Needed at 2,000 a year: a sliding guide for one side of an aluminium neck, 96 mm long and 4.4 mm thick, that runs at up to 0.5 m/s in an anodised aluminium barrel slot 8.6 mm wide, greased only at assembly, from -20 to +80 °C, with 0.3 mm of total side play and no matching of parts. The neck has a 3.5 mm cross hole at mid-length, our datum, and 42 mm either side of it the guide must also locate two ramps by their 3.8 mm cross holes; an identical guide on the opposite face shares all three holes. A ledge on the neck lies 3 mm above the hole line, the slot's floor 3.4 mm below it, and the slot's flank ends 1.9 mm above it; someone leaning on the carriage presses one guide against the flank with up to 700 N.

The guide must slide on anodised aluminium with little grease and repeat its thickness from piece to piece. Moulded acetal does both, and the pegs come with it.

- **Thickness:** two strips of 1.95 mm on the 4.4 mm neck make 8.3 mm, which leaves the 0.3 mm of play in the 8.6 mm slot.
- **Face:** 95 × 5.85 mm fits between the ledge and the slot's floor. About 4.5 mm of its height bears on the flank, so 700 N gives 700 / (95 × 4.5) = 1.6 MPa.
- **Middle peg:** 3.6 mm in a 3.5 mm hole, it is pressed in and holds the strip until the neck is in the barrel. After that the flank, 0.15 mm away, keeps it from coming out.
- **Outer pegs:** these sit loosely in the ramps. The strip is fixed only at its middle, so it can grow both ways when hot.
- **Peg length:** 2.1 mm is just under half the neck, so opposite pegs don't meet.

Corners of 1 mm radius and a 0.3 mm chamfer round the running face lead it into the slot.

The model, in CadQuery:

```python
"""Side strip. Guides the neck in the slot. Its middle peg is pressed into the neck, the others hold the ramps."""

import cadquery as cq

LEAD_IN = 1
NECK_L = 96
SIDE_STRIP_T = 1.95
SIDE_GROOVE_W = 6
SIDE_STRIP_L, SIDE_STRIP_W = NECK_L - 1, SIDE_GROOVE_W - 0.15
PEG_X, PEG_D, PEG_L = NECK_L / 2 - SIDE_GROOVE_W, 3.6, 2.1

strip = (
    cq.Workplane("XY")
    .box(SIDE_STRIP_L, SIDE_STRIP_W, SIDE_STRIP_T, centered=(True, True, False))
    .edges("|Z")
    .fillet(LEAD_IN)
    .faces(">Z")
    .edges()
    .chamfer(0.3)
)
pegs = (
    cq.Workplane("XY")
    .pushPoints([(-PEG_X, 0), (0, 0), (PEG_X, 0)])
    .circle(PEG_D / 2)
    .extrude(-PEG_L)
    .faces("<Z")
    .edges()
    .chamfer(0.3)
)

result = strip.union(pegs)
```
